Design the last gear of a toy robot's drive, which turns a 4 mm shaft at 250 rpm with up to 0.25 N·m. Heights are along the shaft from the case's middle. A 1.54 mm cross pin, 10 mm long, is fixed in the shaft at 8.8 mm, at −130° from the line to the driving gear.

The driving pinion is PA6, with 10 teeth of module 0.8 shifted by +0.3. Its axis is 12.95 mm away, it must turn 2.2 times as fast, and its teeth end at 11.05 mm. The wheel moulded to it fills the space below 6.4 mm.

Above, an 8 mm bronze bush has its face at 12.25 mm and must take a 10 N push from the shaft. Below, a loose washer, 9 mm across, has its top at 7.8 mm. The space is greased. We build 100,000 a year.

Acetal runs well against both the nylon pinion and the bronze bush, and moulding forms teeth, bore and slot in one shot.

The ratio sets 22 teeth. The face runs from 6.8 to 11.5 mm and shares 4.25 mm with the pinion. At 0.25 N·m the tooth force is 0.25 / 0.0088 = 28 N. Each root is one full round from flank to flank, to spread the stress.

The cross pin lies in a 1.55 mm slot, open below so that the gear drops onto it. The pin's two exposed 3 mm lengths take 36 N each, about 8 MPa. The slot's floor takes the shaft's push and passes it to the hub, which ends at 12.1 mm, 0.15 mm from the bush. The bore is 3.98 mm, tight only enough to centre the gear.

The hub stands on the bush side alone, so the washer lies flat on the 2.9 mm web. The gate is on the web, outside the hub, where its mark touches nothing.

The model, in CadQuery:

```python
"""Output gear."""

from math import acos, cos, pi, radians, sin, tan
import cadquery as cq

case_width = 30.5
wall = 2.2
panel_depth = 0.8
lead_in = 0.3
face_z = case_width / 2
floor_z = face_z - panel_depth - wall
root_radius = 0.4
flat_angle = 40
shaft_turn = -90 - flat_angle
end_play = 0.15
shaft_washer = (4.3, 9, 0.8)  # bore, outside, thickness
drive_pin_d = 1.5
drive_pin_length = 10
drive_pin_z = 8.8
drive_pin_press = 0.04
thrust_z = floor_z - end_play
pressure_angle = 20
backlash = 0.1
output_form = (0.8, 22, -0.1, 1, 1.3)  # module, teeth, shift, addendum, dedendum
rim = 1.5
dish_slope = 75
gate_room = 0.6
output_wheel_z, output_web_z, output_web, output_hub_d, output_bore, drive_slot_play = 6.8, 7.8, 2.9, 7.4, 3.98, 0.05


def turned(points):
    """A solid of revolution about z from (radius, z) corners."""
    return cq.Workplane("XZ").polyline(points).close().revolve(360, (0, 0, 0), (0, 1, 0))


def bore(d, z0, z1, mouth=0.2):
    """A parallel through bore with a lead-in at both ends."""
    r = d / 2
    return turned([(0, z0), (r + mouth, z0), (r, z0 + mouth), (r, z1 - mouth), (r + mouth, z1), (0, z1)])


def involute(angle):
    return tan(angle) - angle


def half_tooth(form, radius):
    """Half the angle that a tooth spans at this radius, backlash taken off."""
    module, teeth, shift = form[:3]
    alpha, pitch_r = radians(pressure_angle), module * teeth / 2
    thickness = module * (pi / 2 + 2 * shift * tan(alpha)) - backlash / 2
    return thickness / (2 * pitch_r) + involute(alpha) - involute(acos(min(1, pitch_r * cos(alpha) / radius)))


def root_of(form):
    module, teeth, shift, addendum, dedendum = form
    return module * (teeth / 2 - dedendum + shift)


def spur(form, z, phase=0.0):
    """Involute teeth with rounded roots at height z; phase 0 puts a tooth on +x, 0.5 a gap."""
    module, teeth, shift, addendum, dedendum = form
    tip_r, root_r = module * (teeth / 2 + addendum + shift), root_of(form)
    half_gap = pi / teeth - half_tooth(form, root_r)
    foot_r = root_r * cos(half_gap) / (1 - sin(half_gap))
    radii = [foot_r + (tip_r - foot_r) * k / 5 for k in range(6)]
    wheel = cq.Workplane("XY", origin=(0, 0, z))
    for n in range(teeth):
        def at(r, turn):
            angle = 2 * pi * (n + phase) / teeth + turn
            return r * cos(angle), r * sin(angle)
        rising = [at(r, -half_tooth(form, r)) for r in radii]
        falling = [at(r, half_tooth(form, r)) for r in reversed(radii)]
        wheel = (
            wheel.spline(rising)
            .threePointArc(at(tip_r, 0), falling[0])
            .spline(falling)
            .threePointArc(at(root_r, pi / teeth), at(foot_r, 2 * pi / teeth - half_tooth(form, foot_r)))
        )
    return wheel.close()


def spur_wheel(form, z, face, hub_d, web_z, web_thickness, phase):
    """A wheel, dished on both sides to its web."""
    inner, outer = hub_d / 2, root_of(form) - rim
    wheel = spur(form, z, phase).extrude(face)
    for side_z, bottom_z, bottom in ((z, web_z, ">Z"), (z + face, web_z + web_thickness, "<Z")):
        inset = abs(bottom_z - side_z) / tan(radians(dish_slope))
        dish = turned([(inner, side_z), (inner + inset, bottom_z), (outer - inset, bottom_z), (outer, side_z)])
        wheel = wheel.cut(dish.faces(bottom).edges().fillet(root_radius))
    return wheel


gear = spur_wheel(output_form, output_wheel_z, thrust_z - gate_room - output_wheel_z, output_hub_d, output_web_z, output_web, 0.5)

# The hub stands on one side only; on the other the washer lies on the web
web_plane = cq.Workplane("XY", origin=(0, 0, output_web_z))
gear = (
    gear.cut(web_plane.circle(shaft_washer[1] / 2).extrude(-wall))
    .union(web_plane.circle(output_hub_d / 2).extrude(thrust_z - output_web_z))
    .cut(bore(output_bore, output_web_z, thrust_z, lead_in))
)

# The drive pin lies in this slot: its walls take the torque, and its floor a push on the shaft
slot_width = drive_pin_d + drive_slot_play
slot_z = drive_pin_z + (drive_pin_d + drive_pin_press - slot_width) / 2
slot = (
    cq.Workplane("YZ")
    .moveTo(-slot_width / 2, slot_z)
    .threePointArc((0, slot_z + slot_width / 2), (slot_width / 2, slot_z))
    .vLine(-slot_width)
    .hLine(-slot_width)
    .close()
    .extrude((drive_pin_length + lead_in) / 2, both=True)
    .rotate((0, 0, 0), (0, 0, 1), shaft_turn)
)

result = gear.cut(slot)
```
